The driver's hands, often gloved, hold this part: the soft outside of an off-road steering wheel. It goes over an aluminium frame. Heights are from the underside of the wheel's hub.

The frame's ring has a 154 mm radius, centred 8 mm above the hub's axis. It is 20 mm wide and lies between 53 and 70 mm, with a groove 9 mm deep in its upper face. Three spokes, 26 mm wide, run left, right and down from a boss whose top is at 24 mm. The hub, 30 mm across, stands out below the boss, whose underside is at 9 mm.

A centre cover, about 158 × 129 mm, meets the covering at 42 mm. Its inner ribs come down to 52.5 mm, and it straddles each spoke with an opening 34 mm wide whose roof is at 55.7 mm. Its 33 mm collar and the nut's socket need access. 150 N m must not slip it round. Rain, mud and sun; 20,000 a year.

Gloved hands need a thick, closed, slightly soft surface that holds no water. Self-skinning polyurethane foam gives that in one shot, moulded round the frame. It fills the ring's groove and wraps the spokes, so it can't slip round.

The plain grip is 34 mm thick and leaves about 4 mm of foam over the ring's lower corners. The outside stays a true circle of 342 mm. The shaping is mostly on the inside: finger scallops 2 mm deep on the upper part, and a swell at each side that thickens the grip to 41 mm for the thumbs. The spokes flare into the rim with 12 mm blends, which the foam fills easily.

In the middle, a deck at 52 mm stays 0.5 mm under the cover's ribs. Three necks, 32 mm wide, rise to 56 mm, so the cover squeezes them by 0.3 mm and can't rattle. A 48 mm well leaves room for the socket. Two fine grooves mark each side of the grip. Both circle it, one 27° above the ring's centre and one 27° below. At 15° below, the lower one would run into the root of the side spoke and become a buried tunnel, 1.4 mm wide and over 20 mm long, which no mould can form. At 27° it is clear of the spoke's blend, which ends at about 23°.

CAD program (CadQuery, mm):

```python
"""Covering."""

from math import cos, exp, pi, radians, sin, tan
import cadquery as cq

RIM_R, GRIP_R, RIM_Y, RIM_Z = 154, 17, 8, 65
SCALLOP_PITCH, SCALLOP, SEAM_ANGLES, SEAM_R = 15, 1, (27, -27), 0.7  # the side spoke's blend ends at about -23
THUMB_AT, THUMB_W, THUMB, REST_AT, REST = 31, 9, 3.5, 10, 1
HUB_D = 30
DISH_D, DISH_Z, DISH_TOP, SEAM_Z = 42, 4, 36, 42
POD = [(0, 51, 250), (44, 46, 120), (79, 36, 8), (79, -17, 8), (25, -48, 14), (22, -79, 8)]
SPOKE_ROOT, BLEND = 82, 12
SPOKE = [(0, 5, 45, 52, 26), (23, 1, 45, 56.5, 23), (43, -5, 50, 60.5, 23), (66, -12, 64, 64.5, 21)]  # out, aside, width, height, thickness
FRAME_Z, FRAME_SPOKE, FRAME_ROOT, FRAME_END, BOSS_D, BOSS_Z, BOSS_TOP = 70, 26, 38, 165, 50, 9, 24
FRAME_TOP = [(0, BOSS_TOP), (26, BOSS_TOP), (79, 52.5), (135, FRAME_Z), (200, FRAME_Z)]
FRAME_UNDER = [(0, 14), (26, 14), (79, 43.5), (135, 60), (200, 60)]
RING_W, RING_H, CHANNEL_W, CHANNEL_H = 20, 17, 7, 9
DECK_Z = 52
WELL_D = 48
COVER_WALL = 2.5
NECK_W = 32
NECK_Z = (39.5, 56)


def outline(corners):
    """A wire through corners (x, y, radius), drawn anticlockwise."""
    if sum(a[0] * b[1] - b[0] * a[1] for a, b in zip(corners, corners[1:] + corners[:1])) < 0:
        corners = corners[::-1]
    points = [cq.Vector(x, y, 0) for x, y, _ in corners]
    bends = []  # start, middle and end of each rounded corner
    for i, (_, _, r) in enumerate(corners):
        corner = points[i]
        back = (points[i - 1] - corner).normalized()
        ahead = (points[(i + 1) % len(points)] - corner).normalized()
        half = back.getAngle(ahead) / 2
        middle = corner + (back + ahead).normalized() * (r / sin(half) - r)
        bends.append((corner + back * (r / tan(half)), middle, corner + ahead * (r / tan(half))))
    edges = []
    for i, (start, middle, end) in enumerate(bends):
        edges.append(cq.Edge.makeLine(bends[i - 1][2], start))
        if corners[i][2]:
            edges.append(cq.Edge.makeThreePointArc(start, middle, end))
    return cq.Wire.assembleEdges(edges)


def turned(profile):
    """A solid of revolution about z through points (radius, z)."""
    return cq.Workplane("XZ").polyline(profile).close().revolve(360, (0, 0, 0), (0, 1, 0))


def grip(angle):
    """The rim's section at an angle: finger scallops and a thumb swell on the inside, the outside stays round."""
    depth = SCALLOP if angle > THUMB_AT + THUMB_W else SCALLOP / 4 if angle < -THUMB_AT else 0
    r = GRIP_R - depth * (1 - cos(2 * pi * angle / SCALLOP_PITCH)) / 2
    r += sum(swell * exp(-((angle - middle) / THUMB_W) ** 2) for middle, swell in ((THUMB_AT, THUMB), (REST_AT, -REST)))
    out = cq.Vector(cos(radians(angle)), sin(radians(angle)), 0)
    origin = out * (RIM_R + GRIP_R - r) + cq.Vector(0, RIM_Y, RIM_Z)
    return cq.Plane(origin, cq.Vector(0, 0, 1), cq.Vector(-out.y, out.x, 0)), r


def pod(z, inset=0.0):
    """The outline of the wheel's centre at a height."""
    corners = POD[1:] + [(-x, y, r) for x, y, r in reversed(POD)]
    wire = outline(corners)
    if inset:
        wire = wire.offset2D(-inset)[0]
    return wire.moved(cq.Location(cq.Vector(0, 0, z)))


def spoke(reach, lean):
    """A foam spoke along x that flares into the rim."""
    sections = []
    for out, aside, width, z, thick in SPOKE:
        section = cq.Workplane("YZ", origin=(SPOKE_ROOT + out * reach, aside * lean, z)).rect(width, thick).val()
        sections.append(section.fillet2D(0.42 * thick, section.Vertices()))
    return cq.Workplane(obj=cq.Solid.makeLoft(sections)).faces("<X").edges().fillet(1.5)


def below(profile):
    """All that lies under a dished face."""
    return turned([(0, -40), *profile, (profile[-1][0], -40)])


def ring_channel():
    """The hollow of the ring's U section."""
    w = CHANNEL_W / 2
    profile = ((-w - 1, 0), (-w, 2 - CHANNEL_H), (2 - w, -CHANNEL_H), (w - 2, -CHANNEL_H), (w, 2 - CHANNEL_H), (w + 1, 0))
    return turned([(RIM_R + x, z) for x, z in profile]).translate((0, RIM_Y, FRAME_Z))


def armature_blank():
    # three spokes, boss and ring under the foam
    w, root = FRAME_SPOKE / 2, FRAME_ROOT / 2
    half = [(root - 4, root + 7, 8), (root + 10, root - 2, 12), (SPOKE_ROOT - 10, w, 40), (FRAME_END - 1, w, 0), (FRAME_END - 1, -w, 0), (SPOKE_ROOT - 10, -w, 40),
            (root - 2, 2 - root, 8), (w, 10 - SPOKE_ROOT, 40), (w, RIM_Y - RIM_R, 0)]
    top = outline(half + [(-x, y, r) for x, y, r in reversed(half)])
    bottom = top.offset2D(-(FRAME_Z - BOSS_Z) * tan(radians(1.5)), "intersection")[0]
    spokes = cq.Solid.makeLoft([
        top.moved(cq.Location(cq.Vector(0, 0, FRAME_Z))),
        bottom.moved(cq.Location(cq.Vector(0, 0, BOSS_Z))),
    ])
    boss = cq.Solid.makeCone(BOSS_D / 2 - 3, BOSS_D / 2, BOSS_TOP - BOSS_Z, cq.Vector(0, 0, BOSS_Z), cq.Vector(0, 0, 1))
    w = RING_W / 2
    profile = ((-w, 0), (0.5 - w, 5 - RING_H), (5 - w, -RING_H), (w - 5, -RING_H), (w - 0.5, 5 - RING_H), (w, 0))
    ring = turned([(RIM_R + x, z) for x, z in profile]).translate((0, RIM_Y, FRAME_Z))
    # pad of the gate
    pad = cq.Workplane("XY", origin=(FRAME_END - 6, 0, FRAME_Z - 3)).box(6, FRAME_SPOKE - 1, 3, centered=(False, True, False))
    return (
        cq.Workplane(obj=spokes)
        .intersect(below(FRAME_TOP))
        .cut(below(FRAME_UNDER))
        .union(cq.Workplane(obj=boss))
        .union(ring)
        .union(pad)
        .cut(ring_channel())
    )


def foam_rim():
    """The rim with its three spokes."""
    sections = []
    for step in range(-24, 25):
        plane, r = grip(step * SCALLOP_PITCH / 4)
        sections.append(cq.Workplane(plane).circle(r).val())
    path = cq.Edge.makeCircle(RIM_R, cq.Vector(0, RIM_Y, RIM_Z), cq.Vector(0, 0, 1), -90, 90)
    rim = cq.Workplane(obj=cq.Solid.sweep_multi(sections, path))

    # the seam between spoke and rim lies wholly in the box
    side = cq.selectors.BoxSelector((118, -60, 45), (152, 45, 79), boundingbox=True)
    rim = rim.union(spoke(1, 1)).edges(side).fillet(BLEND)
    for plane, r in map(grip, SEAM_ANGLES):
        place = cq.Location(plane) * cq.Location(cq.Vector(0, 0, 0), cq.Vector(0, 0, 1), 40)
        rim = rim.cut(cq.Workplane(obj=cq.Solid.makeTorus(r, SEAM_R).moved(place)))
    rim = rim.mirror("YZ", union=True)

    foot = cq.selectors.BoxSelector((-45, -150, 45), (45, -115, 79), boundingbox=True)
    lower = spoke(0.87, 0).rotate((0, 0, 0), (0, 0, 1), -90)
    return rim.union(lower).edges(foot).fillet(BLEND)


def covering_blank():
    # dish
    dish = cq.Solid.makeLoft([
        cq.Wire.makeCircle(DISH_D / 2, cq.Vector(0, 0, DISH_Z), cq.Vector(0, 0, 1)),
        pod(DISH_TOP, 0.5),
        pod(SEAM_Z),
    ], True)
    part = (
        cq.Workplane(obj=dish)
        .edges().filter(lambda e: abs(e.Center().z - DISH_TOP) < 0.1)
        .fillet(4)
    )
    # deck under the cover
    deck = (
        cq.Workplane("XY", origin=(0, 0, SEAM_Z))
        .add(pod(SEAM_Z, COVER_WALL + 0.4)).toPending()
        .extrude(DECK_Z - SEAM_Z, taper=9)
    )
    part = part.union(deck)
    # necks of the spokes
    neck = (
        cq.Workplane("YZ", origin=(SPOKE_ROOT - 12, 0, sum(NECK_Z) / 2))
        .rect(NECK_W, NECK_Z[1] - NECK_Z[0])
        .extrude(14)
        .edges("|X").fillet(3)
    )
    for turn in (0, 180, -90):
        part = part.union(neck.rotate((0, 0, 0), (0, 0, 1), turn))
    part = part.union(foam_rim())
    # well for the hub's top and the nut
    well = cq.Solid.makeCone(WELL_D / 2 - 1, WELL_D / 2, DECK_Z + 1 - BOSS_TOP, cq.Vector(0, 0, BOSS_TOP), cq.Vector(0, 0, 1))
    return part.cut(cq.Workplane(obj=well))


def make_covering():
    hub = cq.Workplane("XY").circle(HUB_D / 2).extrude(BOSS_Z + 1)
    return covering_blank().cut(armature_blank()).cut(hub)


result = make_covering()
```
